The frame of a belt-driven linear axis, 2,000 a year, is clamped along both sides to a flat bed and carries two ball rails, 684 mm long and 15 wide, with M3 screws every 40 mm, their undersides 11.5 mm above the bed and their centrelines 53 mm apart. A plate 86 mm wide runs above them, its screw heads 35.5 mm high, with a 64 mm neck; a 25 mm belt returns at 10 mm, a 76 mm steel strip on two 5 x 1.5 mm magnet strips closes the top at 50 mm, and end housings 685 mm apart need M4 screws 88 mm apart at 46 mm and 64 mm at 6.5 mm, with dowels 44 mm apart. The rails bring up to 4,092 N sideways with 190 N m of roll and mustn't strain each other, and both sides take size 8 sensors, in T-slots 5.6 mm wide at the mouth, 6.6 mm inside and 4.7 mm deep.

The section is the same over the whole length, so I extrude it in 6063-T6 and machine only what has to be accurate. The die gives the closed belt channel, 32 mm wide, the sensor slots, the clamping grooves, the magnet grooves and the channels for the end screws.

Extruded faces aren't true enough for ball rails, so their seats are milled. One rail gets a groove 15.03 mm wide, between a shoulder and a 3 mm rib, which hold it sideways both ways. The other has 0.2 mm of room and can be set parallel to the first, so the two don't strain each other.

Apart from the screw channels, solid metal stands under each rail, between the belt channel and the outer cells, and the M3 threads go right through it. The opening is 68 mm wide and clears the neck by 2 mm a side; the chamber below is 90 mm wide for the plate. Anodising protects the outside.

The model, in CadQuery:

```python
"""Profile."""

import math
import cadquery as cq

STROKE = 500
SIDES = (1, -1)
DOWEL_D, DOWEL_L = 4, 12  # ISO 2338
DOWEL_PRESS = DOWEL_D - 0.02
PROFILE_L, PROFILE_W, PROFILE_H = STROKE + 185, 100, 50
PROFILE_TOP_W, SHOULDER_Z = 94.5, 41.5  # the flanks curve in above the shoulder
FOOT_GROOVE_Z0, FOOT_GROOVE_Z1, FOOT_GROOVE_DEEP = 4.8, 12.6, 3.5  # for the mounting clamps
SENSOR_Z, SENSOR_MOUTH, SENSOR_LIP = 37.5, 5.6, 1.5  # T-slot for size 8 sensors
SENSOR_W, SENSOR_DEEP = 6.6, 4.7
OPENING_W, LIP_Z, CHAMBER_W = 68, 37, 90
BULGE_Y, BULGE_Z = 43.6, 33.6  # the walls thicken behind the sensor grooves
FLOOR_T, DECK_Z0, DECK_Z1 = 2.4, 13, 14.7
RETURN_W, CELL_Y0, CELL_Y1, CELL_Z1 = 32, 35.8, 44.3, 8.8  # the belt's return channel, and the cells outside the rails
PORT_D, PORT_MOUTH = 3.3, 2  # screw channels
END_SCREWS = [(side * y, z) for y, z in ((44, 46), (32, 6.5)) for side in SIDES]
END_THREAD = 13
END_DOWELS = [(side * 22, 6.5) for side in SIDES]
MAGNET_STRIP_Y, MAGNET_STRIP_W, MAGNET_STRIP_T = 36.5, 5, 1.5  # under the cover strip's edges
RAIL_Y = 26.5
RAIL_Z = 11.5
RAIL_W = 15
RAIL_H = 10
RAIL_SCREW_PITCH = 40
RAIL_SCREWS = 17
RAIL_SCREW_XS = [(k - (RAIL_SCREWS - 1) / 2) * RAIL_SCREW_PITCH for k in range(RAIL_SCREWS)]
RAIL_PLAY, RAIL_RIB_T, RAIL_LEAD_IN = 0.03, 3, 0.5  # the +y rail lies between its shoulder and a rib, which take side loads both ways
RAIL_FLOAT = 0.2  # the other rail has this room, and the carriages set it parallel
RAIL_SHOULDER_YS = [RAIL_Y - RAIL_W / 2, RAIL_W / 2 - RAIL_Y + RAIL_FLOAT]
RAIL_RIB_Y = RAIL_SHOULDER_YS[0] + RAIL_W + RAIL_PLAY
RAIL_SEAT_Y, RAIL_SEAT_STEP = OPENING_W / 2 - 0.6, 0.5  # outer edge of the milled seats, and their rise
STRIP_T = 0.1
STRIP_Z = PROFILE_H - STRIP_T


def bore(at, along, d, deep, point=False):
    """A plain hole's body; point: it ends in a drill's cone."""
    at, along = cq.Vector(*at), cq.Vector(*along)
    hole = cq.Workplane(obj=cq.Solid.makeCylinder(d / 2, deep, at, along))
    if point:
        tip = cq.Solid.makeCone(d / 2, 0, d / 2 * math.tan(math.radians(20)), at + along * deep, along)
        hole = hole.union(cq.Workplane(obj=tip))
    return hole


def section():
    """The workplane at the -x end, with y and z as its axes."""
    return cq.Workplane("YZ", origin=(-PROFILE_L / 2, 0, 0))


def channel(y0, y1, z0, z1, r=0):
    """A rectangular bar over the full length, with its long edges rounded by r."""
    bar = section().center((y0 + y1) / 2, (z0 + z1) / 2).rect(y1 - y0, z1 - z0).extrude(PROFILE_L)
    return bar.edges("|X").fillet(r) if r else bar


def profile_extrusion():
    """The extrusion."""
    out, wall, lip = PROFILE_W / 2, CHAMBER_W / 2, OPENING_W / 2
    shoulder, seat, floor = RAIL_SHOULDER_YS[0], RAIL_Z, RAIL_Z - RAIL_SEAT_STEP
    (top_y, top_z), (low_y, low_z) = END_SCREWS[0], END_SCREWS[2]
    half = (
        section()
        .moveTo(0, 0)
        .lineTo(out, 0)
        .lineTo(out, SHOULDER_Z)
        .tangentArcPoint((PROFILE_TOP_W / 2, PROFILE_H), relative=False)
        .polyline(
            [
                (MAGNET_STRIP_Y, PROFILE_H), (MAGNET_STRIP_Y, STRIP_Z), (lip, STRIP_Z), (lip, LIP_Z),
                (BULGE_Y, LIP_Z), (BULGE_Y, BULGE_Z), (wall, BULGE_Z + BULGE_Y - wall), (wall, floor),
                (RAIL_SEAT_Y + RAIL_SEAT_STEP, floor), (RAIL_SEAT_Y, seat), (shoulder, seat),
                (shoulder, DECK_Z1), (0, DECK_Z1),
            ],
            includeCurrent=True,
        )
        .close()
        .extrude(PROFILE_L)
    )
    half = (
        half.edges("|X")
        .filter(lambda e: lip - 0.05 < e.Center().y < wall + 0.1 and 1 < e.Center().z < LIP_Z + 0.1)
        .fillet(0.8)
    )

    foot = out - FOOT_GROOVE_DEEP
    foot_groove = (
        section()
        .polyline(
            [
                (out, FOOT_GROOVE_Z0), (out, FOOT_GROOVE_Z1), (out - 1, FOOT_GROOVE_Z1 - 0.5),
                (foot, FOOT_GROOVE_Z0 + 2.7), (foot, FOOT_GROOVE_Z0 - 0.5), (out - 2, FOOT_GROOVE_Z0 - 0.5),
                (out - 1.5, FOOT_GROOVE_Z0),
            ]
        )
        .close()
        .extrude(PROFILE_L)
    )
    half = (
        half.cut(foot_groove)
        .cut(channel(out - SENSOR_LIP - 0.5, out + SENSOR_LIP + 0.5, SENSOR_Z - SENSOR_MOUTH / 2, SENSOR_Z + SENSOR_MOUTH / 2))
        .cut(channel(out - SENSOR_DEEP, out - SENSOR_LIP, SENSOR_Z - SENSOR_W / 2, SENSOR_Z + SENSOR_W / 2, 0.4))
    )
    half = (
        half.edges("|X")
        .filter(lambda e: e.Center().y > PROFILE_TOP_W / 2 - 0.1 and min(e.Center().z, PROFILE_H - e.Center().z) < 0.1)
        .fillet(0.8)
    )
    half = (
        half.edges("|X")
        .filter(lambda e: e.Center().y > out - 0.1 and 1 < e.Center().z < SHOULDER_Z - 0.1)
        .fillet(0.4)
    )

    magnet_w = MAGNET_STRIP_W + 0.1
    half = (
        half.cut(channel(MAGNET_STRIP_Y - magnet_w / 2, MAGNET_STRIP_Y + magnet_w / 2, STRIP_Z - MAGNET_STRIP_T, STRIP_Z + MAGNET_STRIP_T))
        .cut(channel(CELL_Y0, CELL_Y1, FLOOR_T, CELL_Z1, 1))
        # screw channels; the lower ones open into the cells
        .cut(section().pushPoints([(low_y, low_z), (top_y, top_z)]).circle(PORT_D / 2).extrude(PROFILE_L))
        .cut(channel(low_y, CELL_Y0 + 1, low_z - PORT_MOUTH / 2, low_z + PORT_MOUTH / 2))
    )

    back = RAIL_RIB_Y + RAIL_RIB_T
    rib = (
        section()
        .polyline(
            [
                (RAIL_Y, floor), (back + RAIL_LEAD_IN, floor), (back, DECK_Z1), (RAIL_RIB_Y + RAIL_LEAD_IN, DECK_Z1),
                (RAIL_RIB_Y, DECK_Z1 - RAIL_LEAD_IN), (RAIL_RIB_Y, seat), (RAIL_Y, seat),
            ]
        )
        .close()
        .extrude(PROFILE_L)
    )
    return (
        half.mirror("XZ", union=True)
        .cut(channel(-RETURN_W / 2, RETURN_W / 2, FLOOR_T, DECK_Z0, 1))
        .cut(channel(RAIL_SHOULDER_YS[1] - RAIL_W / 2, RAIL_SHOULDER_YS[1], seat, seat + RAIL_H))
        .union(rib)
    )


profile = profile_extrusion().cut(
    cq.Workplane("XY")
    .pushPoints([(x, side * RAIL_Y) for x in RAIL_SCREW_XS for side in SIDES])
    .circle(3 / 2)
    .extrude(RAIL_Z)
)
for end in SIDES:
    for y, z in END_SCREWS:
        profile = profile.cut(bore((end * PROFILE_L / 2, y, z), (-end, 0, 0), 4, END_THREAD))
    for y, z in END_DOWELS:
        profile = profile.cut(bore((end * PROFILE_L / 2, y, z), (-end, 0, 0), DOWEL_PRESS, DOWEL_L / 2, point=True))

result = profile
```
